This arm carries a rover's front steering unit ahead of the swinging bogie. Take the centre of its rear joint as datum. There, a link on each side bolts to the arm's side faces, 38.1 mm apart, over round spacers 7 mm long and 6 mm across, by four M3 screws, 6.92 mm ahead and behind and 6.92 mm above and below; their nuts must be reached by hand. The steering unit's 38.1 mm square end butts against the arm 76.2 mm ahead, and is joined by plates inside both sides with M3 screws 5.58 mm from the butt, 13.47 mm above and below centre. Two cable sleeves, 7 and 6 mm thick, run along the arm and are tied down about 31 mm ahead of the datum. A caught wheel puts about 17 N m of bending into the rear joint. Forty are needed yearly, for dry outdoor use.

Nuts, joining plates and sleeves all need room inside, so the arm is an open channel and not a tube. The open side faces up: tools reach the nuts, and the sleeves lie on the web.

It is sawn from 38.1 mm channel in 6061-T6 with 2.3 mm walls, 95.25 mm long. That leaves 19.05 mm behind the datum, enough metal round the rear screws.

All three walls get one repeating pattern: four 12.7 mm holes at 19.05 mm pitch, with 3.6 mm screw holes round them. The joints at both ends fall on it, and two of the web's small holes take the cable tie, so no special hole is needed.

At the section through the datum, less all its holes, 17 N m gives about 17 MPa. Strength is ample; the joints set the section.

The part in CadQuery (millimetres):

```python
"""Arm channel."""

import math
import cadquery as cq

PITCH = 19.05
CELL = 2 * PITCH
WALL = 2.3
BIG_HOLE = 12.7
SCREW_HOLE = 3.6
RING = 9.78                                    # radius of the hub circle
HUB_STEP = RING * math.cos(math.radians(45))
CORNER = PITCH * math.cos(math.radians(45))    # holes on the 38.1 mm circle
EDGE = PITCH - CORNER
INSIDE = PITCH - WALL


def four(x, y):
    return [(a * x, b * y) for a in (-1, 1) for b in (-1, 1)]


def channel_holes(length):
    """One face of a channel; x is 0 at the first large hole."""
    count = round(length / PITCH) - 1
    holes = [(-RING, 0, SCREW_HOLE), ((count - 1) * PITCH + RING, 0, SCREW_HOLE)]
    for k in range(count):
        x = k * PITCH
        holes.append((x, 0, BIG_HOLE))
        holes += [(x + a, b, SCREW_HOLE) for a, b in four(HUB_STEP, HUB_STEP) + [(0, RING), (0, -RING)]]
        if k:
            holes.append((x - PITCH / 2, 0, SCREW_HOLE))
    for k in range(count + 1):
        holes += [((k - 0.5) * PITCH + a, b, SCREW_HOLE) for a, b in four(PITCH / 2 - EDGE, CORNER)]
    return holes


length = 5 * PITCH

piece = (
    cq.Workplane("YZ")
    .workplane(offset=-PITCH)
    .polyline([
        (-PITCH, -PITCH), (PITCH, -PITCH), (PITCH, PITCH), (INSIDE, PITCH),
        (INSIDE, -INSIDE), (-INSIDE, -INSIDE), (-INSIDE, PITCH), (-PITCH, PITCH),
    ])
    .close()
    .extrude(length)
)

holes = channel_holes(length)
for plane, depth in (("XY", WALL), ("XZ", CELL)):
    for d in sorted({h[2] for h in holes}):
        drills = (
            cq.Workplane(plane)
            .workplane(offset=-PITCH)
            .pushPoints([h[:2] for h in holes if h[2] == d])
            .circle(d / 2)
            .extrude(depth)
        )
        piece = piece.cut(drills)

result = piece
```
